Datum: the floor below the idler axle; y runs rearward, z up.

- Job: the left wall of a tracked robot's hull; it carries both track axles.
- Cross members end 112 mm from the robot's middle; outboard parts seat at 124 mm.
- Drive sleeve: 80 mm spigot at y 508, z 110.9; six M5 on 92 mm.
- Idler axle: 16 mm spigot at y 0, z 79; slides from y −3 to +22.
- Bulkheads: M5 at y 60 and 292, z 57 and 91; 4 mm dowel at y 292, z 74.
- Nose bar: M5 at y −42, z 70 and 88.
- Track bay: M5 at y 118 and 392, z 70.6 and 118.6.
- Cladding: 3 mm sheet, outside corners (−37, 28), (−61, 46), (−61, 114), (−14, 155), (540, 213), (600, 155), (600, 72), (552, 28).
- Load: 590 N, 115 mm outboard of the drive seat.
- Rain and mud; 20 a year.

The neighbours leave exactly 12 mm between the cross members and the outboard seats, so I use 12 mm 6061 plate. Its outline is laser-cut; a router then cuts the pockets and rebate from the inner face.

The rebate leaves a 2.5 mm lip outside. The cladding lies behind it, flush with the outline, and is held by M3 threads in the plate's edge.

Five pockets, 9 mm deep, take out weight and leave a closed 3 mm skin against mud. Full-thickness lands remain at the bulkheads, the track bay and the drive sleeve, where the 590 N × 115 mm = 68 N m enters. The 9 mm corner radii suit a stout cutter.

The sleeve sits in an 80 mm bore with six tapped holes. The idler has a straight 16 mm slot. Cross-member screws are countersunk from outside, clear of the track; the bay's screw heads sink into the inner face. A single dowel is enough, because the sleeve already centres the plate.

CAD program (CadQuery, mm):

```python
"""Left side plate."""

import math
import cadquery as cq


def polar(r, degrees):
    return r * math.cos(math.radians(degrees)), r * math.sin(math.radians(degrees))


def straight_run(pitch, count, teeth):
    """The length of each straight run of a taut belt of count pitches around two wheels."""
    (r1, r2), (n1, n2), span = [n * pitch / 2 / math.pi for n in teeth], teeth, count * pitch / 2
    for _ in range(20):
        a = math.asin((r1 - r2) / span)
        span = (count - n1 * (0.5 + a / math.pi) - n2 * (0.5 - a / math.pi)) * pitch / 2 / math.cos(a)
    return math.sqrt(span**2 - (r1 - r2) ** 2)


BELT_PITCH = 10
BELT_LAND, BELT_BACK = 1, 3  # inside and outside the pitch line
BELT_TOOTH_H = 2.5
CLEAT_H = 6
DRIVE_TEETH, IDLER_TEETH = 64, 44
DRIVE_D, IDLER_D = (n * BELT_PITCH / math.pi - 2 * BELT_LAND for n in (DRIVE_TEETH, IDLER_TEETH))
TREAD = BELT_LAND + BELT_BACK + CLEAT_H  # from a wheel's rim to the floor
AXLE_Z, IDLER_Z = DRIVE_D / 2 + TREAD, IDLER_D / 2 + TREAD
AXLE_Y = straight_run(BELT_PITCH, 156, (DRIVE_TEETH, IDLER_TEETH))
AXLE, IDLER = (AXLE_Y, AXLE_Z), (0, IDLER_Z)
SIDE_T, LIP, SKIN, BEND_R, SEAM = 12, 2.5, 3, 4, 0.5
PANEL_SCREW_IN = 4  # from the plate's inner face
BELLY_Z, DECK_Z, DECK_SLOPE = 28, 156, 6
FLOOR_Z = BELLY_Z + SKIN


def on_deck(v):
    y, z = polar(v, DECK_SLOPE)
    return y, DECK_Z + z


NOSE = [(-37, BELLY_Z), (-61, 46), (-61, 114), on_deck(-14)]
TAIL = [on_deck(543), (600, 155), (600, 72), (552, BELLY_Z)]
BELLY_FROM, BELLY_RISE, DECK_FROM, DECK_TO = -6, 32, 16, 512  # the seams between the panels
NOSE_LINE = [(BELLY_FROM - SEAM, BELLY_Z), *NOSE, on_deck(DECK_FROM - SEAM)]
TAIL_RAMP = math.degrees(math.atan2(TAIL[2][1] - BELLY_Z, TAIL[2][0] - TAIL[3][0]))
BELLY_END, TAIL_END = (tuple(a + b for a, b in zip(TAIL[3], polar(BELLY_RISE + gap, TAIL_RAMP))) for gap in (0, SEAM))
TAIL_LINE = [on_deck(DECK_TO + SEAM), *TAIL[:3], TAIL_END]
DECK_LINE = [on_deck(0), on_deck(DECK_TO)]
BELLY_LINE = [BELLY_END, TAIL[3], (BELLY_FROM, BELLY_Z)]


def under_panel(line, leg, along):
    """A place on the rebate under a panel: along its leg from that leg's first corner, with z pointing out of the hull."""
    a, b = cq.Vector(*line[leg]), cq.Vector(*line[leg + 1])
    way = (b - a).normalized()
    out = cq.Vector(-way.y, way.x, 0)
    at = a + way * along - out * SKIN
    return cq.Plane((at.x, at.y, -PANEL_SCREW_IN), (0, 0, 1), out).location


NOSE_SCREWS = [under_panel(NOSE_LINE, leg, at) for leg, at in ((0, 10), (2, 16), (2, 52), (4, 20))]
TAIL_SCREWS = [under_panel(TAIL_LINE, leg, at) for leg, at in ((0, 10), (1, 42), (2, 42), (3, 22))]
DECK_SCREWS = [under_panel(DECK_LINE, 0, v) for v in (30, 110, 195, 300, 400, 498)]
BELLY_SCREWS = [under_panel(BELLY_LINE, leg, at) for leg, at in ((0, 10), *[(1, 42 + 125 * k) for k in range(5)])]
BULKHEAD_YS = (60, 292)
BULKHEAD_ENDS = (26, 60)
FRAME_PIN, BULKHEAD_PIN_H = (4, 16), 43  # the flipper shaft centres each side plate by its sleeve, and a dowel in the rear bulkhead clocks it
BAR_Y = -42
BAR_ENDS = 9
SPIGOT_D = 16
IDLER_SLOT = (-3, 22)  # slid back, the idler gives 44 mm of slack; the belt's rib needs 41 to pass over both rims
BAY_Y = 255
BAY_HALF = 137
BAY_FLOOR_T = 6
SKID_Z = TREAD + BELT_TOOTH_H + 0.1
SKID_T = 8
RAIL_H = 22
RAIL_Z = SKID_Z + SKID_T
BAY_Z = RAIL_Z + RAIL_H + BAY_FLOOR_T
BAY_WALL_YS = (BAY_Y - BAY_HALF, BAY_Y + BAY_HALF)  # front, rear
BAY_WALL_UPS = (22, 70)
SLEEVE_D = 80
SLEEVE_CIRCLE = 92
POCKET_DEPTH, POCKET_R, POCKET_LAND, POCKET_RIM, POCKET_YS = 9, 9, 14, 15, ((68, 110), (126, 284), (300, 384), (400, 453))
AXLE_POCKET = (463, 545, 168)  # above the sleeve: from, to, and its foot
SIDE_CROSS = [(y, FLOOR_Z + h) for y in BULKHEAD_YS for h in BULKHEAD_ENDS] + [(BAR_Y, IDLER_Z + j * BAR_ENDS) for j in (1, -1)]
SIDE_BAY = [(y, BAY_Z + h) for y in BAY_WALL_YS for h in BAY_WALL_UPS]
M5_CLEAR = 5.5
M5_SINK = 2.24 * 5
BAY_SEAT = (9.5, 5.5)
M3_PITCH, M3_DEPTH = 0.5, 7


def revolved(points):
    """A half section (radius, z) revolved about z."""
    return cq.Workplane("XZ").polyline(points).close().revolve(360, (0, 0, 0), (0, 1, 0))


def pocket_top(y):
    return DECK_Z + y * math.tan(math.radians(DECK_SLOPE)) - POCKET_RIM


# x along the robot, y up; the inner face is at z = 0
hull = (NOSE + TAIL)[::-1]

# the panels lie on this rebate
plate = (
    cq.Workplane("XY")
    .polyline(hull).close()
    .offset2D(-SKIN, "intersection")
    .extrude(-(SIDE_T - LIP))
    .edges("|Z").fillet(BEND_R)
)
lip = (
    cq.Workplane("XY", origin=(0, 0, -SIDE_T))
    .polyline(hull).close()
    .extrude(LIP)
    .edges("|Z").fillet(BEND_R + SKIN)
)
plate = plate.union(lip)

for a, b, foot in [*[(*ys, BELLY_Z + POCKET_LAND) for ys in POCKET_YS], AXLE_POCKET]:
    pocket = (
        cq.Workplane("XY")
        .polyline([(a, foot), (b, foot), (b, pocket_top(b)), (a, pocket_top(a))]).close()
        .extrude(-POCKET_DEPTH)
        .edges("|Z").fillet(POCKET_R)
    )
    plate = plate.cut(pocket)

# idler slot
idler_slot = (
    cq.Workplane("XY")
    .center(IDLER[0] + sum(IDLER_SLOT) / 2, IDLER[1])
    .slot2D(IDLER_SLOT[1] - IDLER_SLOT[0] + SPIGOT_D, SPIGOT_D)
    .extrude(-SIDE_T)
)
plate = plate.cut(idler_slot)

# countersunk from outside, for the bulkheads and the bar
plate = (
    plate.copyWorkplane(cq.Workplane("YX", origin=(0, 0, -SIDE_T)))
    .pushPoints([(z, y) for y, z in SIDE_CROSS])
    .cskHole(M5_CLEAR, M5_SINK, 90)
)

# bay screws from inside, then the sleeve's bore and its M5 threads
plate = (
    plate.copyWorkplane(cq.Workplane("XY"))
    .pushPoints(SIDE_BAY)
    .cboreHole(M5_CLEAR, *BAY_SEAT)
    .pushPoints([AXLE])
    .hole(SLEEVE_D)
    .center(*AXLE)
    .polarArray(SLEEVE_CIRCLE / 2, 0, 360, 6)
    .hole(5)
)

# a blind hole for the dowel, 1 mm deeper than it reaches
pin_r, pin_depth = FRAME_PIN[0] / 2, FRAME_PIN[1] / 2 + 1
pin_hole = revolved([(0, 0), (pin_r, 0), (pin_r, -pin_depth), (0, -pin_depth - 0.6 * pin_r)])
plate = plate.cut(pin_hole.translate((BULKHEAD_YS[1], FLOOR_Z + BULKHEAD_PIN_H, 0)))

# blind M3 threads for the panels, with the tap drill and the drill's point below
core, deep = (3 - M3_PITCH) / 2, M3_DEPTH + 3 * M3_PITCH
thread = revolved([(0, 0), (1.5, 0), (1.5, -M3_DEPTH), (core, -M3_DEPTH), (core, -deep), (0, -deep - 0.6 * core)]).val()
for place in NOSE_SCREWS + TAIL_SCREWS + DECK_SCREWS + BELLY_SCREWS:
    plate = plate.cut(cq.Workplane(obj=thread.moved(place)))

result = plate
```
